Pressure body of a DN150 butterfly valve for water, partly outdoors; 4,000 a year. Sizes run from the pipe's axis.
- Length 56 mm. Each PN16 flange bolts on separately: 8 x M20 on 240 mm, straddling the centre lines.
- Rubber liner: sits on radius 82 over 30 mm of width and radius 85 out to 44 mm, with lips to radius 100 in both faces.
- Vertical shafts in bushes, 25 mm outside: from 82 to 120 below, from 82 to 102 and 159 to 192 above. In a 3 mm gap between two bushes, at 102 to 105 below and 174 to 177 above, an O-ring seals each shaft on the body's bore.
- Below: M33x2 plug, 16 mm long; its 39 mm head clamps a 2 mm ring seated at 143.
- Above, at 200: ISO 5211 F07, four 9 mm holes on 70 mm, recess 55 x 3. Under the recess, a round 48 x 4 mm plate with two M4 screws 36 mm apart.
- 16 bar, tested at 24; up to 34 kN on one bush.
- At most 10 kg.

The shape is heavy, hollow and loaded through threads, so I choose ductile iron, sand cast. The parting lies in the mid plane, with 2 degrees of draft and 3 mm of stock where tools follow.

A continuous rim for the bolts would add about 6 kg and break the mass limit. Eight lugs, 40 mm wide and 45 mm thick, do the job. They are tapped right through, so each flange's bolt has 22.5 mm of thread.

The liner's seat is turned as a stepped tongue. Its 30 mm rib reaches in to radius 82, which carries the inner bushes right up to the rubber, where the shaft load is highest.

One 25 mm bore, drilled and then reamed to H7 in line, holds all the pressed bushes and gives the O-rings a smooth wall. The neck round it is 50 by 40 mm, and 20 mm webs tie neck and boss to the nearest lugs. The 47 mm bottom boss leaves 7 mm of iron beside the plug's thread. Epoxy covers the outside, with the fits masked.

The part in CadQuery (millimetres):

```python
"""Body."""

from math import cos, hypot, radians, sin, tan
import cadquery as cq

FACE_TO_FACE = 56  # EN 558 series 20, over the iron, to which the pipe flanges are drawn up
BOLT_R = 120
LUGS = 8
LUG_THREAD = 20
LUG_R, LUG_W, LUG_BLEND, RING_R = 20, 45, 4.5, 106.5
TONGUE_R, TONGUE_W, RIB_R, RIB_W = 85, 44, 82, 30  # the liner's seat; the rib carries the bushes up to the rubber
NECK_X, NECK_Y, NECK_FRONT, NECK_SIDE = 25, 20, 11, 8
PAD_W, PAD_TOP, WEB_W, WEB_TOP, WEB_BOTTOM = 35, 156, 20, 125, -120
TOP_Z, FLANGE_T, FLANGE_R, FLANGE_FLAT, NECK_COLLAR_R = 200, 10, 44, 41, 27
NOTCH_R, NOTCH_X = 6, 47
F07_R = 35
F07_HOLE = 9
F07_SPIGOT = 55
F07_RECESS = 3
BOSS_R, BOSS_Z = 23.5, -145
PLUG_D = 33
PLUG_HEAD = 39
SEAL_T = 2
PLUG_SEAT, PLUG_DEPTH = BOSS_Z + SEAL_T, 21
SAND_DRAFT, SAND_STOCK, SAND_BLEND = 2, 3, 2
LINER_R = 100
BUSH_D = 25
RETAINER_D = 48
RETAINER_T = 4
RETAINER_X = 18
RETAINER_Z = TOP_Z - F07_RECESS - RETAINER_T
LEAD_IN = 1
LEAD_IN_R = LEAD_IN * tan(radians(30))
MOUNTS = [(F07_R * cos(radians(a)), F07_R * sin(radians(a))) for a in range(45, 360, 90)]


def rod(d, z0, z1):
    return cq.Workplane("XY", origin=(0, 0, z0)).circle(d / 2).extrude(z1 - z0)


def turned(*points):
    """The solid of an (r, z) outline about z."""
    return cq.Workplane("XZ").polyline(points).close().revolve(360, (0, 0, 0), (0, 1, 0))


def drilled(d, depth):
    """A blind hole from z = 0 down, with the point of a 140 degree drill."""
    return turned((0, 0), (0, -depth - d / 2 * tan(radians(20))), (d / 2, -depth), (d / 2, 0))


def lead_in(d):
    """The chamfer at the mouth of a bore that runs from z = 0 down."""
    return turned((0, 0), (0, -2 * LEAD_IN), (d / 2 - LEAD_IN_R, -2 * LEAD_IN), (d / 2 + LEAD_IN_R, 0))


def body_casting():
    """The body as cast, parted at y = 0, with stock on the faces that are machined."""
    lean = tan(radians(SAND_DRAFT))
    face, top, under, bottom = FACE_TO_FACE / 2 + SAND_STOCK, TOP_Z + SAND_STOCK, TOP_Z - FLANGE_T - SAND_STOCK, BOSS_Z - SAND_STOCK

    # one lug along +x: a drafted bar with a drafted round end
    height = LUG_W / 2
    tip = LUG_R - height * lean
    eye = (
        cq.Workplane(obj=cq.Solid.makeCone(LUG_R, tip, height, angleDegrees=180))
        .rotate((0, 0, 0), (0, 0, 1), -90)
        .translate((BOLT_R, 0, 0))
    )
    lug = (
        cq.Workplane("YZ", origin=(BOLT_R - 40, 0, 0))
        .polyline([(-LUG_R, 0), (LUG_R, 0), (tip, height), (-tip, height)])
        .close()
        .extrude(40)
        .union(eye)
        .faces(">Z")
        .edges("not <X")
        .fillet(2.5)
    )

    star = cq.Workplane(obj=cq.Solid.makeCone(RING_R, RING_R - face * lean, face))
    for i in range(LUGS):
        star = star.union(lug.rotate((0, 0, 0), (0, 0, 1), (i + 0.5) * 360 / LUGS))
    star = (
        star.edges()
        .filter(
            lambda e: 0.1 < e.positionAt(0.5).z < LUG_W / 2 + 0.1
            and abs(e.positionAt(0.5).y) > 1
            and all(hypot(v.X, v.Y) < RING_R + 0.1 for v in e.Vertices())
        )
        .fillet(LUG_BLEND)
    )

    boss = rod(2 * BOSS_R, bottom, -TONGUE_R).intersect(
        cq.Workplane("YZ")
        .polyline([(0, bottom), (0, 0), (-2 * BOSS_R, 0), (-2 * BOSS_R, bottom + 2 * BOSS_R * lean)])
        .close()
        .extrude(2 * BOSS_R, both=True)
    )

    casting = (
        star.rotate((0, 0, 0), (1, 0, 0), 90)
        .union(boss)
        .edges()
        .filter(
            lambda e: e.geomType() == "BSPLINE"
            and abs(hypot(e.positionAt(0.5).x, e.positionAt(0.5).y) - BOSS_R) < 0.01
            and e.positionAt(0.5).z > -BOLT_R
        )
        .fillet(SAND_BLEND)
    )

    # webs from the nearest lugs to neck and boss
    webs = (
        cq.Workplane("XZ", origin=(0, 0, (WEB_TOP + WEB_BOTTOM) / 2))
        .rect(90, WEB_TOP - WEB_BOTTOM)
        .extrude(WEB_W / 2, taper=SAND_DRAFT)
    )
    side = [(NECK_FRONT, -NECK_Y), (NECK_X, -NECK_SIDE), (NECK_X + NECK_SIDE * lean, 0)]
    neck = (
        cq.Workplane("XY", origin=(0, 0, TONGUE_R))
        .polyline([*side, *[(-x, y) for x, y in side[::-1]]])
        .close()
        .extrude(TOP_Z - FLANGE_T - TONGUE_R)
        .edges("|Z")
        .filter(lambda e: abs(e.Center().y + NECK_SIDE) < 0.1)
        .fillet(5)
    )
    # label pad
    pad = cq.Workplane("XZ", origin=(0, 0, PAD_TOP / 2)).rect(PAD_W, PAD_TOP).extrude(NECK_Y, taper=SAND_DRAFT)
    casting = casting.union(webs).union(neck).union(pad)

    # sunk label field
    casting = casting.cut(cq.Workplane("ZX", origin=(0, -NECK_Y, 140)).rect(28, 24).extrude(1, taper=20))
    casting = casting.cut(cq.Workplane("ZX", origin=(0, -NECK_Y, 164)).rect(26, 11).extrude(1, taper=20))

    # top flange
    flange = rod(2 * FLANGE_R, under, top).intersect(
        cq.Workplane("YZ")
        .polyline([(0, under), (0, top), (-FLANGE_FLAT, top - FLANGE_FLAT * lean), (-FLANGE_FLAT, under + FLANGE_FLAT * lean)])
        .close()
        .extrude(FLANGE_R + 1, both=True)
    )
    casting = (
        casting.union(flange)
        .edges(cq.selectors.BoxSelector((-NECK_X - 1, -NECK_Y - 1, under - 1), (NECK_X + 1, -0.1, under + 3)))
        .fillet(SAND_BLEND)
    )
    # and its label field
    casting = casting.cut(
        cq.Workplane("ZX", origin=(0, -FLANGE_FLAT, TOP_Z - FLANGE_T / 2)).rect(7, 26).extrude(0.7, taper=20)
    )

    step = -TONGUE_W / 2 - SAND_STOCK
    bore = (
        cq.Workplane("XY")
        .polyline([
            (0, 0),
            (0, -face - 1),
            (LINER_R - SAND_STOCK, -face - 1),
            (LINER_R - SAND_STOCK - 1, step),
            (RIB_R - SAND_STOCK + 1, step),
            (RIB_R - SAND_STOCK, 0),
        ])
        .close()
        .revolve(360, (0, 0, 0), (0, 1, 0))
        .edges("%CIRCLE")
        .filter(lambda e: abs(e.Center().y - step) < 0.1)
        .fillet(3)
    )
    return casting.cut(bore).mirror("XZ", union=True)


seat = [(RIB_R, RIB_W / 2), (TONGUE_R, RIB_W / 2), (TONGUE_R, TONGUE_W / 2), (LINER_R, TONGUE_W / 2), (LINER_R, FACE_TO_FACE / 2), (RING_R + 1, FACE_TO_FACE / 2), (RING_R + 1, FACE_TO_FACE), (0, FACE_TO_FACE)]
under = TOP_Z - FLANGE_T

body = body_casting()
body = body.cut(
    cq.Workplane("XY")
    .polyline([*[(r, -y) for r, y in seat[::-1]], *seat])
    .close()
    .revolve(360, (0, 0, 0), (0, 1, 0))
)
body = body.cut(
    cq.Workplane("XZ")
    .polarArray(BOLT_R, 180 / LUGS, 360, LUGS)
    .circle(LUG_THREAD / 2)
    .extrude(LUG_W, both=True)
)
body = body.cut(
    cq.Workplane("XY", origin=(0, 0, under - 5)).circle(3 * FLANGE_R / 2).circle(NECK_COLLAR_R).extrude(5)
)
body = (
    body.cut(rod(3 * FLANGE_R, TOP_Z, TOP_Z + 5))
    .cut(rod(F07_SPIGOT, TOP_Z - F07_RECESS, TOP_Z))
    .cut(rod(RETAINER_D + 1, RETAINER_Z, TOP_Z))
)
flange_plane = cq.Workplane("XY", origin=(0, 0, under))
body = body.cut(flange_plane.pushPoints(MOUNTS).circle(F07_HOLE / 2).extrude(FLANGE_T))
body = body.cut(flange_plane.pushPoints([(-NOTCH_X, 0), (NOTCH_X, 0)]).circle(NOTCH_R).extrude(FLANGE_T))
for x in (RETAINER_X, -RETAINER_X):
    body = body.cut(drilled(4, 11).translate((x, 0, RETAINER_Z)))
body = body.cut(rod(BUSH_D, BOSS_Z, TOP_Z)).cut(rod(PLUG_D, BOSS_Z, PLUG_SEAT + PLUG_DEPTH))
body = body.cut(lead_in(BUSH_D).translate((0, 0, RETAINER_Z)))
body = body.cut(lead_in(BUSH_D).rotate((0, 0, 0), (1, 0, 0), 180).translate((0, 0, PLUG_SEAT + PLUG_DEPTH)))
body = body.cut(rod(PLUG_HEAD + 1, BOSS_Z, PLUG_SEAT)).cut(rod(2 * BOSS_R + 2, BOSS_Z - 5, BOSS_Z))

result = body
```
